Please design the lower half of the drone's centre fairing. It keeps weather off and carries no flight load. Heights count from the mid-plane, where it meets the upper half.

The upper half's wall is 1.6 mm thick. Its rim lies 144 mm from the centre at nose and tail and 130 mm at the flanks. At 45° it runs out to four arms, ending flat 175 mm from the centre. There the arm fairing is 72 mm wide and reaches 23 mm down.

Through each end passes a metal arm socket, 25.5 wide and 25 mm high, centred on the mid-plane. The shell is bonded to it. The sockets are already joined by decks when the shell comes up from below.

Later a frame with boards and battery tray goes in from underneath, and a belly cover closes it. The cover's rim is an oval 220 wide and 270 mm long. Outdoor use, 40 a year.

At 40 a year a mould for this double-curved skin would not pay, so it is sintered in PA12 and needs no draft. The wall is 1.6 mm, matching the upper half, so the two are flush outside.

The skin falls from the rim in a full curve and rises again towards each arm, where it meets the fairing at 23 mm depth. The middle is left open, an oval about 216 × 266 mm. The inner frame passes through it, and the belly's rim covers its edge, except at the four 23 mm wide slots through which the legs leave the belly.

Along each side a lip 1.8 mm thick stands 3 mm above the mid-plane, with 0.2 mm of play inside the upper wall. It lines the halves up and gives the glue a lap instead of a bare edge. A thicker band under the rim ties the lip to the skin.

The flat arm ends are notched round the sockets with 0.2 mm all round for glue.

CAD program (CadQuery, mm):

```python
"""Lower shell."""

import math
import cadquery as cq

ARM_ANGLES = (225, 315, 135, 45)  # front left, front right, rear left, rear right
WALL = 1.6
SEAM = 175
GLUE_GAP = 0.2
NOSE, FLANK = 144, 130
ROOT_HALF_WIDTH, ROOT_TAPER = 36, 22
FULLNESS = {1: 2.6, -1: 3}  # of the sections above and below the mid-plane; 2 is an ellipse
CROWN = {  # distance from the centre, height
    1: ((0, 95), (25, 93), (50, 86), (75, 71), (95, 55), (115, 42), (140, 32), (SEAM, 25), (200, 22)),
    -1: ((0, 50), (132, 49), (152, 33), (SEAM, 23), (200, 20)),
}
LAP_HEIGHT, LAP_THICKNESS, LAP_PLAY = 3, 1.8, 0.2
BELLY_FLOOR = -68
BELLY_PLANS = {  # height: a quarter of the outline, from nose to flank
    -5: ((0, 141), (48, 139), (84, 129), (100, 106), (107, 78), (112, 42), (113, 0)),
    -46: ((0, 135), (46, 132), (78, 122), (92, 102), (101, 77), (109, 41), (110, 0)),
    BELLY_FLOOR: ((0, 126), (44, 123), (72, 114), (85, 97), (93, 75), (102, 40), (104, 0)),
}
SOCKET_WIDTH = 25.5
SOCKET_HEIGHT = 25


def polar(radius, degrees, across=0):
    c, s = math.cos(math.radians(degrees)), math.sin(math.radians(degrees))
    return cq.Vector(radius * c - across * s, radius * s + across * c, 0)


def faired(rows, x):
    """The row at x, on smooth curves through the given rows that never overshoot them."""
    def slope(i, k):
        rates = [(b[k] - a[k]) / (b[0] - a[0]) for a, b in zip(rows[max(i - 1, 0):], rows[max(i, 1):i + 2])]
        if len(rates) == 1:
            return rates[0] if rows[i][0] else 0
        return 2 * math.prod(rates) / sum(rates) if math.prod(rates) > 0 else 0

    i = min(max(sum(row[0] <= x for row in rows), 1), len(rows) - 1) - 1
    a, b = rows[i], rows[i + 1]
    step = b[0] - a[0]
    t = (x - a[0]) / step
    return [a[k] + (b[k] - a[k]) * t * t * (3 - 2 * t) + step * t * (1 - t) * ((1 - t) * slope(i, k) - t * slope(i + 1, k)) for k in range(1, len(a))]


def ease(x, start, end):
    t = min(max((x - start) / (end - start), 0), 1)
    return t * t * (3 - 2 * t)


def steps(start, end, count):
    return [start + (end - start) * k / count for k in range(count + 1)]


def crown(side, radius, wall):
    """Height of the body's ridge, or of a surface that lies a wall further in."""
    inner, here, outer = (faired(CROWN[side], abs(radius + step))[0] for step in (-1, 0, 1))
    return here - wall * math.hypot(1, (outer - inner) / 2)


def rim(reach, u, wall):
    """The body's outline in plan, from the middle of a side (u = 0) to the arm's root (u = 1)."""
    taper = math.radians(ROOT_TAPER)
    corner = polar(SEAM - wall, 45, ROOT_HALF_WIDTH + wall * (math.tan(taper) - 1 / math.cos(taper)))
    hollow = corner.y - reach + wall
    return cq.Vector(corner.x * u, reach - wall + hollow * abs(u) ** (math.tan(math.pi / 4 - taper) * corner.x / hollow), 0)


def skin_point(side, reach, u, angle, wall):
    """A point of the skin between the rim (angle 0) and the ridge that leads to an arm (90)."""
    n, edge, ridge = FULLNESS[side], rim(reach, u, wall), polar((SEAM - wall) * u, 45)
    c, s = abs(math.cos(math.radians(angle))), math.sin(math.radians(angle))
    spot = ridge + (edge - ridge) * (c / (c ** n + s ** n) ** (1 / n))
    out = abs(spot.y ** 2 - spot.x ** 2) / (edge.y ** 2 - edge.x ** 2)
    fall = 1 - max(1 - out ** n, 0) ** (1 / n) if angle else 1
    if side > 0:  # upper half only: round the dome that closes its top, the skin follows the dome's curve
        fall *= 1 - (1 - ease(out, 0.4, 0.95)) * (1 - ease(u, 0.65, 1))
    return cq.Vector(spot.x, spot.y, side * crown(side, spot.Length, wall) * (1 - fall))


def hull(side, wall=0):
    """The upper (1) or lower (-1) half of the centre body, or the room in it."""
    faces = []
    for reach in (NOSE, FLANK):
        lines = [
            cq.Edge.makeSpline([skin_point(side, reach, u, angle, wall) for u in steps(0, 1, 10)], parameters=list(range(11)))
            for angle in steps(0, 90, 12)
        ]
        loft = cq.Solid.makeLoft([cq.Wire.assembleEdges([line]) for line in lines])
        patch = next(face for face in loft.Faces() if face.geomType() == "BSPLINE")
        if reach == FLANK:
            patch = patch.mirror(cq.Vector(1, -1, 0))
        faces += [patch, patch.mirror("YZ"), patch.mirror("XZ"), patch.rotate(cq.Vector(0, 0, 0), cq.Vector(0, 0, 1), 180)]
    edges = [edge for face in faces for edge in face.Edges()]
    floor = [edge for edge in edges if abs(edge.positionAt(0.5).z) < 1e-6]
    for angle in ARM_ANGLES:
        arch = [edge for edge in edges if abs(edge.positionAt(0.5).dot(polar(1, angle)) - SEAM + wall) < 1e-3]
        floor.append(cq.Edge.makeLine(*[end for edge in arch for end in (edge.startPoint(), edge.endPoint()) if abs(end.z) < 1e-6]))
        faces.append(cq.Face.makeFromWires(cq.Wire.assembleEdges([*arch, floor[-1]])))
    faces.append(cq.Face.makeFromWires(cq.Wire.assembleEdges(floor)))
    return cq.Solid.makeSolid(cq.Shell.makeShell(faces)).fix()


def belly_plan(z, inset):
    quarter = BELLY_PLANS[z]
    flank, nose = quarter[-1][0], quarter[0][1]
    half = [*quarter, *[(x, -y) for x, y in quarter[-2::-1]]]
    return [(x * (1 - inset / flank), y * (1 - inset / nose)) for x, y in half + [(-x, y) for x, y in half[-2:0:-1]]]


def lap(outer, inner, height):
    """Four strips that follow the rim between two depths."""
    strips = cq.Workplane("XY")
    for reach, angles in ((NOSE, (0, 180)), (FLANK, (90, 270))):
        a, b = ([rim(reach, u, depth).toTuple()[:2] for u in steps(-0.9, 0.9, 18)] for depth in (outer, inner))
        strip = (
            cq.Workplane("XY")
            .spline(a)
            .lineTo(*b[-1])
            .spline(b[-2::-1], includeCurrent=True)
            .close()
            .extrude(height)
        )
        for angle in angles:
            strips = strips.add(strip.rotate((0, 0, 0), (0, 0, 1), angle))
    return strips


plan = belly_plan(-46, WALL + 0.6)
opening = (
    cq.Workplane("XY", origin=(0, 0, -10))
    .spline(plan, periodic=True, parameters=list(range(len(plan) + 1)), makeWire=True)
    .extrude(-50)
)

socket_ways = (
    cq.Workplane("XY")
    .polarArray(SEAM, 45, 360, 4)
    .box(10, SOCKET_WIDTH + 2 * GLUE_GAP, SOCKET_HEIGHT + 2 * GLUE_GAP)
)

result = (
    cq.Workplane(obj=hull(-1))
    .cut(cq.Workplane(obj=hull(-1, WALL)))
    .union(lap(WALL / 2, WALL + LAP_PLAY + LAP_THICKNESS, -LAP_HEIGHT))
    .union(lap(WALL + LAP_PLAY, WALL + LAP_PLAY + LAP_THICKNESS, LAP_HEIGHT))
    .cut(opening)
    .cut(socket_ways)
)
```
